The holder is the insulating body of a condenser microphone's capsule. It keeps a charged metal plate exactly level with a film 40 µm in front of it, and carries the whole capsule on a soft bush below.

From the capsule's centre:

- The plate is 24 mm across and 4 thick. It is bonded in, and its front is lapped together with the holder's.
- Behind the plate, felt 21.5 mm across is squeezed to 1.2 mm by a flat 24 mm cover.
- In front lie a spacer, the film and a 34 mm clamp ring, together 1.05 thick. Eight 1.7 x 6 tapping screws on a 14.3 mm radius hold them and mustn't come out at the back.
- The silicone bush lies from 21.4 to 28.0 mm below the centre, with a slot 4.6 by 2.6 mm, long side across the front. The capsule must stay in it and face forward.
- Foam surrounds the capsule at a 20.5 mm radius.
- Humid breath reaches it. 20,000 a year.

A 40 µm gap can't stand a body that swells, and a charged plate can't stand leakage. PBT with 30 % glass takes up little moisture and insulates well, so I mould it in that.

The ring is 34 mm across and 5.2 thick: 4 for the plate and 1.2 for a ledge behind it. The ledge's 21.5 mm opening holds the felt, and its depth sets how far the felt is squeezed. With the plate bonded on the ledge, one lapping pass brings metal and plastic flush.

Eight pilot holes of about 1.4 mm take the screws, which end just inside the back face. Between them, slots cored 2.5 mm deep from behind thin the thick rim, so it sinks less.

A flat post, 5 by 3 mm, points down. A collar stops it on top of the bush and a barb, 6.2 mm wide, holds below. It buttons in by hand, and its flat section keeps the capsule facing front.

CAD program (CadQuery, mm):

```python
"""Capsule holder. It faces +Z; the flat post toward -Y has a collar and a barb for the isolator."""

import cadquery as cq

HEAD_Z = 125.5
CAP_Z = 184
STUB_Z = 2
COLLAR_Z = 42
SHEET_T = 2
CHASSIS_H = 77.5
CHASSIS_Z = STUB_Z + COLLAR_Z - SHEET_T
BOARD_T = 1.6
HEAD_BOARD_Z = CHASSIS_Z + CHASSIS_H
DECK_Z = HEAD_BOARD_Z + BOARD_T
BAND_H = 12.5
CAPSULE_Z = (HEAD_Z + BAND_H + CAP_Z) / 2
CAPSULE_D = 34
HOLDER_BORE = 21.5
PLATE_D = 24
PLATE_T = 4
BOSS_H = 1.2
CLAMP_SCREWS = 8
CLAMP_R = 14.3
HOLDER_T = PLATE_T + BOSS_H
PLATE_SEAT = HOLDER_T / 2 - PLATE_T
BRACKET_H = 16
BRACKET_WALL = 1.6
ISOLATOR_LIP = 2.5
POST_W = 5
POST_T = 3


def turned(*points):
    """Revolves an outline of (radius, height) about Z."""
    return cq.Workplane("XZ").polyline(points).close().revolve(360, (0, 0, 0), (0, 1, 0))


r, face, post = CAPSULE_D / 2, HOLDER_T / 2, POST_W / 2
collar = DECK_Z + BRACKET_H + ISOLATOR_LIP - CAPSULE_Z
barb = collar - 2 * ISOLATOR_LIP - BRACKET_WALL

ring = turned((HOLDER_BORE / 2 + 0.05, -face), (r - 0.05, -face), (r, 0), (r - 0.05, face), (PLATE_D / 2 + 0.15, face),
              (PLATE_D / 2 + 0.08, PLATE_SEAT), (HOLDER_BORE / 2, PLATE_SEAT))

side = [(post - 0.6, barb - 2.5), (post + 0.6, barb - 0.5), (post + 0.6, barb), (post, barb), (post, 1 - r)]
flat_post = (
    cq.Workplane("XY")
    .polyline(side + [(-x, y) for x, y in reversed(side)])
    .close()
    .extrude(POST_T / 2, both=True)
)
post_collar = cq.Workplane("XY", origin=(0, collar, 0)).box(POST_W + 3, 1.5, HOLDER_T, centered=(True, False, True))

screw_hole = cq.Solid.makeCone(0.68, 0.72, HOLDER_T)
clamp_screws = (
    cq.Workplane("XY", origin=(0, 0, -face))
    .polarArray(CLAMP_R, 180 / CLAMP_SCREWS, 360, CLAMP_SCREWS)
    .eachpoint(lambda loc: screw_hole.moved(loc), True)
)

# coring between the screws
coring = (
    cq.Workplane("XY", origin=(0, 0, -face))
    .polarArray(CLAMP_R, 0, 360, CLAMP_SCREWS)
    .slot2D(6, 1.8, 90)
    .extrude(face - 0.1, taper=2)
)

result = ring.union(flat_post).union(post_collar).cut(clamp_screws).cut(coring)
```
